The rear bearing of a spindle motor must slide along its axis while springs load it. This part carries it in an aluminium body. Distances run forward from the body's rear face unless marked.

- Body: 50 H7 bore, 25 mm deep, wider beyond; heated for assembly.
- Bearing: 32 mm outside, between 2 and 11 mm.
- Thrust washer: 31.8 mm outside, 2 mm thick, ahead of the bearing. It may move forward 0.2 mm before landing.
- Ten springs, 4 mm across and 8.7 mm long when fitted, on a 26 mm circle, press on the washer with 320 N.
- Shaft: 17.6 mm, passing through.
- Three motor leads, AWG18 with PTFE cover, pass at 180°.
- Behind the face: a cap with a 52 mm recess, 4.3 mm deep, to be centred; a lid on three M3 screws, 39 mm circle, at 0°, 120° and 240°; an M3 earth screw at 60°.
- Radial load 67 N.

The outer ring has to keep sliding when warm. Steel grows with the ring where aluminium would open up, so the seat is turned from C45 and zinc plated. Its bearing bore, 32.01 mm, is ground in the built body.

The outside is 50.06 mm for a shrink fit. The body's bore has no shoulder, so a 51.8 mm boss stops on its end face. The boss stands 4 mm proud and centres the cap.

The floor lies 11.8 mm from the front end, which leaves the washer its 0.2 mm. Ten 4.3 mm pockets guide the springs, with 3.3 mm of steel beneath them. The shaft passes through a 19 mm hole.

The leads run through a 5 mm hole 20.5 mm from the axis, with about 2 mm of wall on either side. Four M3 holes in the rear face take the lid and earth screws.

The part in CadQuery (millimetres):

```python
"""Rear seat. z = 0 is its front end and z points to the rear; the body's rear face is at z = 25.

Names in _AT are places along the spindle, where that face is at 185.
"""

from math import cos, radians, sin
import cadquery as cq

FLANGE_L = 10
BARREL_L = 175
CAP_AT = FLANGE_L + BARREL_L
EDGE = 0.5
SEAT_FIT = 0.06
SLIP = 0.01
REAR_BEARING = (15, 32, 9, 4.8, 12)  # 7002AC, loaded by the springs
REAR_OD = REAR_BEARING[1]
REAR_AT = 174
WHEEL_RELIEF = 1.3
SEAT_D, SEAT_L, SEAT_BOSS, SEAT_HOLE, PILOT_D = 50, 25, 4, 19, 52  # the boss rests on the body and centres the cap
SEAT_AT = CAP_AT - SEAT_L
WASHER_L = 2
FLOAT = 0.2
SPRINGS = 10
SPRING_CIRCLE = 26
SPRING_L = 8.7
POCKET_D = 4.3
SPRING_AT, SPRING_ANGLES = REAR_AT - WASHER_L - SPRING_L, range(0, 360, 360 // SPRINGS)
LID_CIRCLE = 39
LID_ANGLES = (0, 120, 240)
LID_TAP = 9
LEAD_D = 5
LEAD_R = 20.5
EARTH_ANGLE = 60


def ring_of(circle, angles):
    return [(circle / 2 * cos(radians(a)), circle / 2 * sin(radians(a))) for a in angles]


def plain(d, z0, z1):
    """A cylinder's outline."""
    return [(d, z0), (d, z1)]


SEAT_TOP, SEAT_FLOOR, SEAT_RELIEF = SEAT_L + SEAT_BOSS, REAR_AT - WASHER_L - FLOAT - SEAT_AT, SEAT_D - 0.4
SEAT_OUT = [
    (SEAT_D - 0.6, 0),
    *plain(SEAT_D + SEAT_FIT, 1, SEAT_L - WHEEL_RELIEF),
    *plain(SEAT_RELIEF, SEAT_L - WHEEL_RELIEF, SEAT_L),
    *plain(PILOT_D - 0.2, SEAT_L, SEAT_TOP - EDGE),
    (PILOT_D - 0.8, SEAT_TOP),
]
SEAT_IN = plain(SEAT_HOLE, 0, SEAT_FLOOR) + plain(REAR_OD + SLIP, SEAT_FLOOR, SEAT_TOP - EDGE) + [(REAR_OD + 1, SEAT_TOP)]

seat = (
    cq.Workplane("XZ")
    .polyline([(d / 2, z) for d, z in SEAT_OUT + SEAT_IN[::-1]])
    .close()
    .revolve(360, (0, 0, 0), (0, 1, 0))
)

spring_pockets = (
    cq.Workplane("XY", origin=(0, 0, SPRING_AT - SEAT_AT))
    .pushPoints(ring_of(SPRING_CIRCLE, SPRING_ANGLES))
    .circle(POCKET_D / 2)
    .extrude(SPRING_L)
)
lid_holes = (
    cq.Workplane("XY", origin=(0, 0, SEAT_TOP))
    .pushPoints(ring_of(LID_CIRCLE, (*LID_ANGLES, EARTH_ANGLE)))
    .circle(3 / 2)
    .extrude(-LID_TAP)
)
lead_hole = cq.Workplane("XY").center(-LEAD_R, 0).circle(LEAD_D / 2).extrude(SEAT_TOP)

result = seat.cut(spring_pockets).cut(lid_holes).cut(lead_hole)
```
